Two fixed hinge supports on a machine's 2 mm steel deck carry a sprung lid, each by a bolt with a 10 mm shoulder whose axis lies 22 mm above the deck's top face. A friction washer 20 mm across and 2 mm thick is pressed on each side of the support with 225 N, and the lid's gas spring loads the worse support with up to 180 N, mostly fore and aft. The shut lid's floor lies 4 mm above the deck and has a slot 12 mm wide for the support, from 32 mm in front of the axis to 28 mm behind it; the deck can be reached from below, and 600 supports are needed a year.

The support is a small upright plate, so I cut it by laser from 8 mm mild steel and powder-coat it. The bore, the threads and a circle of 21 mm round the bore on each face are masked: paint some 0.08 mm thick would narrow the bore by 0.16 mm and keep the bolt's shoulder out, and it would wear under the washers. Eight millimetres leaves 2 mm on each side in the lid's slot, and is just thick enough to take M4 threads in its lower edge with 2 mm of metal beside them.

The head has a radius of 12 mm, so the 20 mm washers bear on it fully. The 10 mm bore is reamed for the bolt's shoulder; 180 N on 8 x 10 mm is only 2.3 MPa.

Two M4 holes, 16 mm apart and 10 mm deep, take screws from below the deck, and stop 8 mm short of the bore. The force acts 22 mm up and tries to tip the support. The foot is therefore 46 mm long, against 24 mm for the neck, which spreads the load on the thin deck. At its ends it is 3 mm high and stays under the lid's floor. Fillets of 10 mm join foot and neck.

The model, in build123d:

```python
"""Hinge lug."""

from build123d import *

UP = (0, 0, 1)
DECK_Z = 320
LID_GAP = 4
LID_R = 18
LID_Z = DECK_Z + LID_GAP
HINGE_Z = LID_Z + LID_R
LUG_T = 8
LUG_R = 12
LUG_BORE = 10
LUG_SCREWS = (-8, 8)


def at(point, way, across=None):
    return Plane(point, x_dir=across, z_dir=way).location


def holes(points, d, deep, way=UP):
    """Holes in the piece in hand, to that depth on both sides of each point."""
    with Locations(*[at(p, way) for p in points]):
        Cylinder(d / 2, 2 * deep, mode=Mode.SUBTRACT)


bore = LUG_BORE

rise = HINGE_Z - DECK_Z
with BuildPart() as lug:
    with BuildSketch(Plane.YZ) as side:
        Rectangle(46, 3, align=(Align.CENTER, Align.MIN))
        Rectangle(2 * LUG_R, rise, align=(Align.CENTER, Align.MIN))
        fillet(side.vertices().group_by(Axis.Y)[1].sort_by(Axis.X)[1:3], 10)
        with Locations((0, rise)):
            Circle(LUG_R)
            Circle(bore / 2, mode=Mode.SUBTRACT)
    extrude(amount=LUG_T / 2, both=True)
    holes([(0, y) for y in LUG_SCREWS], 4, 10)

result = lug.part
```
